- 40,000 a year, two per plate heat exchanger. Each lets one circuit be drained through a plug opened by hand.
- Datum: the cover's outer face, on the axis of its 14 mm hole.
- Rear: line up 14 mm holes in cover, spacer and end plate, down to 6.3 mm.
- Front: the 14 mm holes end 1.9 mm deep, at a 19 mm gallery that the first channel must still drain into.
- Plug: M8 × 1, with a 10 mm shank below a shoulder and thread on its last 8 mm. Above the shoulder is a 12.4 mm neck, with a 10.3 mm groove from 1 to 3 mm up for a 10 × 1.5 O-ring. The head spans 5.5 to 15.5 mm up.
- Boss and closed plug may stand 28 mm off the cover.
- Pressure: 10 bar.
- Water or 30% glycol, 5 to 120 °C. Copper brazing near 1,120 °C comes first.

Every working surface here is round about one axis, so I turn the boss from 304 bar. The steel stands both the braze and the liquids.

The O-ring seals radially in a 12.5 mm bore, which squeezes its cord by about a quarter. The recess is 4.5 mm deep, so the plug's shoulder lands on its floor while the head is still 1 mm clear. Tightening harder can't change the squeeze. A 20° mouth, just wider than the fitted ring at 13.4 mm, leads it in.

The thread runs 10 mm from that floor to the tip of a 7 mm spigot, so the boss stands only 7.5 mm off the cover. The 13.8 mm spigot also lines up the three rear holes. At the front it reaches into the gallery, where a 2.6 mm ring stays open round it for draining.

The 19.5 mm body gives a flat 2.75 mm wide round the cover hole for the braze.

The part in OpenSCAD (millimetres):

```openscad
// Drain boss.

$fn = 96;

SMALL_SEAT = 14;
BRAZE_GAP = 0.1;  // round a spigot in its punched hole; the flat of the collar seals
EDGE = 0.3;
BOSS_D = 19.5;
BOSS_H = 7.5;
DRAIN_D = 8;
RECESS_D = 12.5;  // the bore that the O-ring seals in
RECESS_H = 4.5;
MOUTH_H = 1.3;  // leads the O-ring in
MOUTH_ANGLE = 20;
MOUTH_D = RECESS_D + 2 * MOUTH_H * tan(MOUTH_ANGLE);
SHANK_H = 10;
BOSS_SPIGOT = SHANK_H + RECESS_H - BOSS_H;  // carries the thread to the plug's tip
SPIGOT_R = SMALL_SEAT / 2 - BRAZE_GAP;

module boss() {
    rotate_extrude()
        polygon([
            // spigot and collar, from the tip up
            [DRAIN_D / 2, -BOSS_SPIGOT],
            [SPIGOT_R - EDGE, -BOSS_SPIGOT],
            [SPIGOT_R, -BOSS_SPIGOT + EDGE],
            [SPIGOT_R, 0],
            [BOSS_D / 2, 0],
            [BOSS_D / 2, BOSS_H - EDGE],
            [BOSS_D / 2 - EDGE, BOSS_H],
            // mouth, recess and drain, from the top down
            [MOUTH_D / 2, BOSS_H],
            [RECESS_D / 2, BOSS_H - MOUTH_H],
            [RECESS_D / 2, BOSS_H - RECESS_H],
            [DRAIN_D / 2, BOSS_H - RECESS_H]
        ]);
}

boss();
```
